- Ties a cylinder's tube to its end cover, and must be tightened after the cover has been turned to its final angle.
- Depths are measured from the cover's inner face. A slider stops 1.4 mm in front of that face, so nothing may stand proud.
- Cover: M20 x 0.5 thread for 4 mm, minor diameter 19.46 mm, floor at 5 mm.
- Tube: 12 mm outside, passing through the middle. A 12 mm flange lies on the floor.
- Wire ring in the tube's groove: 0.7 mm wire, 12.7 mm over the outside, its near side at 2 mm. It must be pressed inward and kept from springing out.
- An M2 set screw comes in radially at 3.8 mm to lock the joint.
- Pull: 82 N at the proof pressure.
- Quantity: 20,000 a year.

With no room for a head or flange, the ring sinks flush and is turned by a pin spanner in four 2 mm holes, 1.8 mm deep. It is turned from 6061-T6, drilled and anodised.

The thread is 2.6 mm long; after its chamfers four full turns remain, ample for 82 N. Behind it the nose drops to 18.8 mm. It leads the ring in, and gives the set screw a plain surface, so its mark stays 0.3 mm clear of the cover's thread when the ring is unscrewed.

Inside, a 12.1 mm bore passes the tube and opens to 12.8 mm at 2 mm depth. That step pushes on the wire, and the wall around it leaves 0.05 mm, so the wire can't climb out of its groove. The ring is 4.8 mm long, 0.2 mm short of the floor, so the clamping force goes to the wire and not to the floor.

CAD program (OpenSCAD, mm):

```openscad
// Attachment ring. Origin: the outer face; it enters the cover along -z.

$fn = 96;
eps = 0.01;

TUBE_D = 12;
RING_THREAD = [20, 0.5];  // four full turns bear the 82 N of the proof pressure many times over
DRILL_ANGLE = 140;
MOUTH = 0.3;  // lead-in chamfer of bores and threads
RING_L = 4.8;
RING_THREAD_L = 2.6;
RING_BORE = 12.1;
NOSE_D = 18.8;  // leads the ring in; the set screw's mark on it passes 0.3 clear of the cover's thread
NOSE_CHAMFER = 0.2;
RING_PINS = 4;
RING_PIN_ANGLE = 45;
RING_PIN_D = 2;
RING_PIN_R = 8;
RING_PIN_DEPTH = 1.8;
WIRE_D = 0.7;
RING_SEAT_D = TUBE_D + WIRE_D + 0.1;  // keeps the C-ring in its groove
RING_SEAT_X = 2;
RING_SEAT_MOUTH = 0.2;

function drill_point(d) = d / 2 / tan(DRILL_ANGLE / 2);

// A round piece from half of its section, given as [diameter, z] points.
module turned(points) {
    rotate_extrude()
        polygon([for (p = points) [p[0] / 2, p[1]]]);
}

// The room of a drilled hole from z = 0 down, with the drill's point.
module drilling(d, depth) {
    turned([[0, eps], [d, eps], [d, -depth], [0, -depth - drill_point(d)]]);
}

d = RING_THREAD[0];

difference() {
    turned([
        [RING_BORE + 2 * MOUTH, 0],
        [d - 2 * MOUTH, 0],
        [d, -MOUTH],
        [d, MOUTH - RING_THREAD_L],
        [d - 2 * MOUTH, -RING_THREAD_L],
        [NOSE_D, -RING_THREAD_L],
        [NOSE_D, NOSE_CHAMFER - RING_L],
        [NOSE_D - 2 * NOSE_CHAMFER, -RING_L],
        [RING_SEAT_D + 2 * RING_SEAT_MOUTH, -RING_L],
        [RING_SEAT_D, RING_SEAT_MOUTH - RING_L],
        [RING_SEAT_D, -RING_SEAT_X],
        [RING_BORE, -RING_SEAT_X],
        [RING_BORE, -MOUTH]
    ]);
    for (i = [0 : RING_PINS - 1])  // for a pin spanner
        rotate([0, 0, RING_PIN_ANGLE + i * 360 / RING_PINS])
            translate([RING_PIN_R, 0, 0])
                drilling(RING_PIN_D, RING_PIN_DEPTH);
}
```
